- Inner core of a cable loop over a steered wheel. Seven cables, standing as a ribbon 10 thick and 56 high, wind onto it and off it as the wheel steers ±120°. They then turn inward and drop through its middle.
- It stands on a flat round foot that turns with the wheel; heights count from there, in mm.
- The ribbon runs from 72.5 to 128.5 high, and is tied to the drum at its inner end.
- The thickest cable is 9.5 in diameter and may bend to a radius of 32 at its middle.
- The drum passes up through a fixed hole, 140 in diameter.
- The cables leave downward through a 90 mm hole in the middle.
- A grease nipple faces the axis from one side, 11 above the foot; a grease gun must reach it from inside.
- Load: only the cables' own spring. 80 a year, indoors.

Cables must pass from the outside of the drum to its inside without a kink, so it can't be a closed tube. A 2 mm DC01 strip is laser cut flat and rolled to 134 outside, which clears the 140 hole by 3 mm all round. It covers 310° and leaves a gap for the ribbon.

At the gap the strip curls inward in a tongue of 25 mm inner radius. A ribbon 10 thick lying against its outside bends at 32 mm in its middle, the least allowed. The tie goes round tongue and ribbon together.

The tongue exists only from 72.5 up, where the ribbon is. Below it the wall stops 15° earlier, so the grease gun reaches the nipple.

The tongue is rolled first, then the drum. The strip is stitch welded to its foot from inside, and the two are zinc plated together.

CAD program (CadQuery, mm):

```python
"""Loop drum. At -x it curls inward in a tongue, which the ribbon is tied to and follows inside. Under the tongue a grease gun reaches the ring's nipple."""

import cadquery as cq

PANEL_T = 2
UNIT_Z = 330
ROCKER_T = 30
PLATE_TOP = UNIT_Z + ROCKER_T
GROUND_DEPTH = 0.5
RING_TOP = UNIT_Z + GROUND_DEPTH
RING_H = 35
RING_Z = RING_TOP - RING_H
DRUM_D = 134
DRUM_ARC = 310
DRUM_NOTCH = 15
DRUM_FLAT = 4
TONGUE_ARC = 100
DRUM_FOOT_T = 6
LOOP_LEG = (8, 12, 8)
RIBBON = (10, 56)
LOOP_Z = PLATE_TOP + LOOP_LEG[1] + PANEL_T
LOOP_IN = (DRUM_D + RIBBON[0]) / 2
LOOP_BEND = 32


def rolled_strip(r, start, arc, z0, z1, centre=(0, 0)):
    """Thin sheet of inner radius r, anticlockwise through an arc."""
    return (
        cq.Workplane("XZ")
        .moveTo(r + PANEL_T / 2, (z0 + z1) / 2)
        .rect(PANEL_T, z1 - z0)
        .revolve(arc, (0, 0, 0), (0, 1, 0))
        .rotate((0, 0, 0), (0, 0, 1), start)
        .translate((*centre, 0))
    )


TONGUE_AT, TONGUE_R, DRUM_R = (LOOP_BEND - LOOP_IN, -DRUM_FLAT), LOOP_BEND - RIBBON[0] / 2 - PANEL_T, DRUM_D / 2 - PANEL_T
TONGUE_Z = LOOP_Z - RING_Z - DRUM_FOOT_T
DRUM_H = TONGUE_Z + RIBBON[1]

flat = (
    cq.Workplane("XY", origin=(-DRUM_R - PANEL_T / 2, -DRUM_FLAT / 2, TONGUE_Z))
    .box(PANEL_T, DRUM_FLAT, DRUM_H - TONGUE_Z, centered=(True, True, False))
)

drum = (
    rolled_strip(DRUM_R, 180 - DRUM_ARC, DRUM_ARC - DRUM_NOTCH, 0, TONGUE_Z)
    .union(rolled_strip(DRUM_R, 180 - DRUM_ARC, DRUM_ARC, TONGUE_Z, DRUM_H))
    .union(flat)
    .union(rolled_strip(TONGUE_R, 180, TONGUE_ARC, TONGUE_Z, DRUM_H, TONGUE_AT))
)

result = drum
```
